Two lamp boards have to face each other across a clear sample chip and shine into its long edges, so that a camera above can see liquid in it. Heights count from the metal stage plate, x and y from the chip's middle. The boards are 62 x 12 x 1.6 mm, upright, with backs at x -37.5 and 30 and middles 11 mm up. Their M2 holes are at y ±27.5, 12.5 mm up, and solder joints stand out behind them near y 0, 7.4 mm up. A chip holder of 44 x 76 mm fills the centre. The surrounding well runs from x -47 to 35 and y ±48, with 12 mm post washers at x -37, y ±40, an 8.4 x 5.8 mm socket at -25.5, -43.5, and 10 mm cable holes at x -35.5 and 28, y 0, whose bushings stand 1.8 mm high and 11 mm wide on the plate. The plate has M3 threads at 0, ±42.5. Chips slide in from +x, 18 mm up. Spills get wiped off; 20 a year.

This is a shape of thin walls and odd cut-outs with almost no load, wanted 20 times a year. Powder printing in PA12 makes it in one piece without supports. White paint scatters the lamps' light and seals the surface for wiping.

A 2.5 mm base surrounds the chip holder with 0.3 mm of play, so the holder centres it. Two walls, 4 mm thick and 66 mm long, carry the boards. They end 17 mm up, 1 mm below the path of an incoming chip.

Behind the solder joints each wall has a pocket 2 mm deep, which lets the board lie flat. The M2 screw heads sink into the walls' outer sides. Each wall bridges its cable bushing through an opening in the base. At the rear corners the base is cut back to clear the post washers, and one corner is opened for the socket.

The model, in FreeCAD:

```python
"""Light frame."""

import FreeCAD as App
import Part
from FreeCAD import Vector

CLEAR = {2: 2.4, 2.5: 2.9, 3: 3.4}  # clearance holes
STAGE_Z = 73
NEST_W = 44
NEST_L = 76
NEST_R = 2
ROW_H = 12
ROW_Z = 84
ROW_HOLES = [(-27.5, 1.5), (27.5, 1.5)]
ROW_PAD_Y = -3.6
ROWS = [(-37.5, 1), (30, -1)]  # the wall's face that carries the board, and the way it looks
ROW_WALL_T, ROW_WALL_L = 4, 66
ROW_WAY_OUT, ROW_WAY_D = 2, 10  # the stage plate's cable holes: distance from the boards' backs toward the chip, and diameter
ROW_WAYS = [(x + way * ROW_WAY_OUT, 0) for x, way in ROWS]
LIGHT_T, LIGHT_L, LIGHT_NOTCH_X = 2.5, 93, -25.5
LIGHT_SCREWS = [(0, -42.5), (0, 42.5)]
LAMP_WAY = (-25.5, -43.5)
XH_PITCH = 2.5
XH_DEPTH = 5.75


def between(a, b):
    """Middle and length of a span."""
    return (a + b) / 2, b - a


def rounded_box(center, width, length, height, radius):
    """A box on z = 0 with rounded upright edges."""
    x, y = center
    box = Part.makeBox(width, length, height, Vector(x - width / 2, y - length / 2, 0))
    upright = [e for e in box.Edges if e.BoundBox.ZLength > height / 2]
    return box.makeFillet(radius, upright)


def span_box(x, y, radius):
    """A rounded plate over two spans."""
    (mid_x, width), (mid_y, length) = between(*x), between(*y)
    return rounded_box((mid_x, mid_y), width, length, LIGHT_T, radius)


def xh_width(poles):
    return (poles - 1) * XH_PITCH + 4.9


rear, front = ROWS[0][0] - ROW_WALL_T, ROWS[1][0] + ROW_WALL_T
wall_h = ROW_Z + ROW_H / 2 - STAGE_Z

frame = span_box((LIGHT_NOTCH_X, front), (-LIGHT_L / 2, LIGHT_L / 2), 2)
frame = frame.fuse(Part.makeBox(-rear, ROW_WALL_L, LIGHT_T, Vector(rear, -ROW_WALL_L / 2, 0)))
frame = frame.cut(rounded_box((0, 0), NEST_W + 0.6, NEST_L + 0.6, LIGHT_T, NEST_R))
# room for the lamp's socket
frame = frame.cut(
    rounded_box((LAMP_WAY[0] - 2, LAMP_WAY[1] - 2), xh_width(2) + 6.6, XH_DEPTH + 5.2, LIGHT_T, 1)
)
for x, y in LIGHT_SCREWS:
    frame = frame.cut(Part.makeCylinder(CLEAR[3] / 2, LIGHT_T, Vector(x, y, 0)))
frame = frame.removeSplitter()

for x, way in ROWS:
    back = x - way * ROW_WALL_T
    row_z = ROW_Z - STAGE_Z
    wall = Part.makeBox(ROW_WALL_T, ROW_WALL_L, wall_h, Vector(min(x, back), -ROW_WALL_L / 2, 0))
    top_corners = [
        e for e in wall.Edges
        if e.CenterOfMass.z > wall_h - 0.01 and abs(e.CenterOfMass.y) > ROW_WALL_L / 2 - 0.01
    ]
    wall = wall.makeFillet(3, top_corners)
    frame = frame.fuse(wall).removeSplitter()
    # room for the solder joints
    frame = frame.cut(Part.makeBox(2, 8, 4, Vector(min(x, x - way * 2), -4, row_z + ROW_PAD_Y - 2)))
    for u, v in ROW_HOLES:
        start = Vector(back, way * u, row_z + v)
        inward = Vector(way, 0, 0)
        frame = frame.cut(Part.makeCylinder(CLEAR[2] / 2, ROW_WALL_T, start, inward))
        frame = frame.cut(Part.makeCylinder(2.2, 2.2, start, inward))

for x, y in ROW_WAYS:  # each wall bridges its grommet
    width, length = ROW_WAY_D + 4, ROW_WAY_D + 2
    frame = frame.cut(Part.makeBox(width, length, LIGHT_T, Vector(x - width / 2, y - length / 2, 0)))

result = frame.removeSplitter()
Part.show(result)
```
